- Top plate of a robot's chest frame. It carries the neck's bearing housing above and the pan drive below, and sets the distance between their gears.
- Datum: neck axis, at the plate's underside; y to the back, z up.
- Two side plates, 80 deep, with inner faces at x ±90. Their 4.5 mm holes are at y ±32, z 4.
- Housing, on the plate's top: flange 66 across, four 4.5 mm holes on a 56 circle at 45 degrees, 4.03 dowel holes at x ±28, y 0. The outer ring of its lower bearing, 37 across, stands on the plate and brings down the head's weight.
- Large gear below: 57 across, with a 32 mm hub that rises to z 6.7.
- Pinion axis at y 40.5. Its screw heads fill a 21.5 circle and rise to z 0.5.
- Pan drive's block: 50 wide, y 48.5 to 96.5. M4 threads at x ±20, y 55.5 and 89.5; dowel holes at x ±20, y 72.5.
- A 4 mm pin at y -21 ends the pan travel, at 343 N.
- Tooth force 315 N. Indoors. 40 a year.

Gear centres decide this part. Housing and drive each stand on two 4 mm dowels, and all those holes are reamed from one zero on the mill, with the stop pin's. They're 3.98, so the pins press in. Screws alone would let the 40.5 mm centres drift by their clearance.

The plate is 8 mm 6061-T6. That takes M4 threads in its ends with 2 mm of metal above and below, and gives the pins 7 mm of grip. The outline is laser-cut: 180 x 80, with a 54 mm tongue back to y 96.5 for the drive. The blank is cut 1 mm longer at each end, and the ends are then milled square, to 180, since the side plates bolt to them.

A 34 mm bore passes the gear's hub and leaves a ledge of 1.5 mm under the bearing's outer ring, so it can't be opened up freely. A 24 mm hole clears the pinion's screw heads. The stop pin keeps 2 mm of metal to the bore.

The model, in OpenSCAD:

```openscad
// Neck plate.

$fn = 96;
eps = 0.01;

CLEAR_4 = 4.5;  // clearance holes
DOWEL_D = 4;
DOWEL_GRIP = 0.02;
EDGE_TAPPED = 12;
TAP_RUN_OUT = 3;

function circle_of(count, diameter, start = 0) =
    [for (k = [0 : count - 1]) let (a = start + 360 * k / count) diameter / 2 * [cos(a), sin(a)]];

SLAB_T = 8;
CHEST_HALF = 90;
CHEST_DEPTH = 80;
CHEST_BOLT_Y = 32;
HOUSING_BORE = 34;
HOUSING_HOLES = circle_of(4, 56, 45);
HOUSING_DOWELS = circle_of(2, 56);
MODULE = 1.5;
PINION_TEETH = 18;
GEAR_TEETH = 36;
MOUNT_W = 50;
MOUNT_Y = [8, 56];
MOUNT_SCREWS = [for (x = [-20, 20], y = [15, 49]) [x, y]];
MOUNT_DOWELS = [[-20, 32], [20, 32]];
GEAR_CENTRES = MODULE * (PINION_TEETH + GEAR_TEETH) / 2;
STOP_R = 21;
STOP_PIN = [[0, -STOP_R]];

// Holes along z through the slab.
module holes(points, d) {
    for (p = points)
        translate([p[0], p[1], -eps])
            cylinder(d = d, h = SLAB_T + 2 * eps);
}

function shifted(points, centre) = [for (p = points) centre + p];

module edge_threads() {
    for (s = [-1, 1], y = [-CHEST_BOLT_Y, CHEST_BOLT_Y])
        translate([s * CHEST_HALF, y, SLAB_T / 2])
            rotate([0, -s * 90, 0])
                translate([0, 0, -eps]) {
                    cylinder(d = 4, h = EDGE_TAPPED + eps);
                    cylinder(d = 3.3, h = EDGE_TAPPED + TAP_RUN_OUT + eps);
                }
}

PLATE_MOUNT_SCREWS = shifted(MOUNT_SCREWS, [0, GEAR_CENTRES]);
PLATE_MOUNT_DOWELS = shifted(MOUNT_DOWELS, [0, GEAR_CENTRES]);

NECK_HALF = MOUNT_W / 2 + 2;
NECK_TOP = GEAR_CENTRES + MOUNT_Y[1];
NECK_CORNER_R = 6;
NECK_ROOT_R = 8;

module outline() {
    offset(r = -NECK_ROOT_R) offset(delta = NECK_ROOT_R) {
        square([2 * CHEST_HALF, CHEST_DEPTH], center = true);
        // the neck's lower corners lie inside the chest
        offset(r = NECK_CORNER_R) offset(delta = -NECK_CORNER_R)
            translate([-NECK_HALF, 0])
                square([2 * NECK_HALF, NECK_TOP]);
    }
}

difference() {
    linear_extrude(SLAB_T) outline();
    holes([[0, 0]], HOUSING_BORE);
    holes([[0, GEAR_CENTRES]], 24);  // room for the pinion's screws
    holes(HOUSING_HOLES, 4);
    holes(PLATE_MOUNT_SCREWS, CLEAR_4);
    holes(concat(HOUSING_DOWELS, PLATE_MOUNT_DOWELS, STOP_PIN), DOWEL_D - DOWEL_GRIP);
    edge_threads();
}
```
